A robot's upper arm ends in two painted aluminium prongs, and the front edge of each needs a guard against light knocks from workpieces and tools. The edge is a flat strip 15.5 mm wide, straight for 152 mm as it leans from 151 to 300 mm above the shoulder joint's axis, and the guard sits in the middle of its width, 188 mm above that axis. Oily hands and parts will touch it in an indoor workshop; nothing else mates with it, and 3,000 a year are needed, two to an arm.

For a light knock on a flat strip, a flat piece of rubber is enough. NBR is chosen because it stands oil.

The pad is 140 mm long, 8 mm wide and 1.5 mm thick. Centred on the 15.5 mm edge, it leaves 3.75 mm of paint on each side, so a small error in placing it doesn't bring it over a corner. Its own corners are rounded to 1 mm, because a sharp corner is where a pad starts to peel.

A pad guards only what it covers: one 14 mm long would leave 138 mm of the straight edge bare, and this one leaves 6 mm at each end. Centred at the brief's height of 188 mm, a pad could be only 75 mm long before it ran off the lower end of the straight. So this one is placed from that height, but reaches 32 mm down the edge from it and 108 mm up, which puts its middle 225 mm above the shoulder joint's axis.

With a plain outline and one thickness it can be cut from rubber strip on a steel-rule die. That costs far less than a mould and easily makes 3,000 a year. The flat back is glued to the prong, so the casting needs no hole or recess, and a worn pad can be peeled off and replaced.

The part in build123d (millimetres):

```python
"""Edge pad. The origin is on its glued back, in the middle of its width and 188 mm above the shoulder joint's axis; x runs up the prong's edge and z points away from the prong."""

import math
from build123d import *

def polar(r, angle, centre=(0, 0)):
    return centre[0] + r * math.cos(math.radians(angle)), centre[1] + r * math.sin(math.radians(angle))


def outline(circles, grow=0.0):
    """Lines and arcs laid anticlockwise round circles (x, y, r), as a belt runs; r is negative for a hollow."""
    turns = []
    for (x1, y1, r1), (x2, y2, r2) in zip(circles, circles[1:] + circles[:1]):
        turns.append(math.degrees(math.atan2(y2 - y1, x2 - x1) - math.acos((r1 - r2) / math.hypot(x2 - x1, y2 - y1))))
    edges = []
    for k, (x, y, r) in enumerate(circles):
        come, go = turns[k - 1], turns[k]
        sweep = (go - come) % 360 if r > 0 else -((come - go) % 360)
        x2, y2, r2 = circles[(k + 1) % len(circles)]
        edges.append(Edge.make_three_point_arc(*(polar(r + grow, come + f * sweep, (x, y)) for f in (0, 0.5, 1))))
        edges.append(Edge.make_line(polar(r + grow, go, (x, y)), polar(r2 + grow, go, (x2, y2))))
    return Wire(edges)


def box_of(u0, u1, v0, v1, r):
    """The corner circles of a rounded rectangle."""
    return [(u0 + r, v0 + r, r), (u1 - r, v0 + r, r), (u1 - r, v1 - r, r), (u0 + r, v1 - r, r)]


def around(centre, du, dv, r):
    return box_of(centre[0] - du / 2, centre[0] + du / 2, centre[1] - dv / 2, centre[1] + dv / 2, r)


def area(plane, circles, grow=0.0):
    return plane * Face(outline(circles, grow))


EDGE_PAD = (140, 8, 1.5)  # guards a prong's front edge
EDGE_PAD_MIDDLE = 38  # up the edge from the origin, so that the pad is centred on the straight
circles = around((EDGE_PAD_MIDDLE, 0), *EDGE_PAD[:2], 1)
thickness = EDGE_PAD[2]
holes = ()
slots = ()
windows = ()

with BuildPart() as plate:
    with BuildSketch():
        add(area(Plane.XY, circles))
        for d, points in holes:
            with Locations(*points):
                Circle(d / 2, mode=Mode.SUBTRACT)
        for width, travel, angle, points in slots:
            with Locations(*points):
                SlotCenterToCenter(travel, width, rotation=angle, mode=Mode.SUBTRACT)
        for window in windows:
            add(area(Plane.XY, window), mode=Mode.SUBTRACT)
    extrude(amount=thickness)

result = plate.part
```
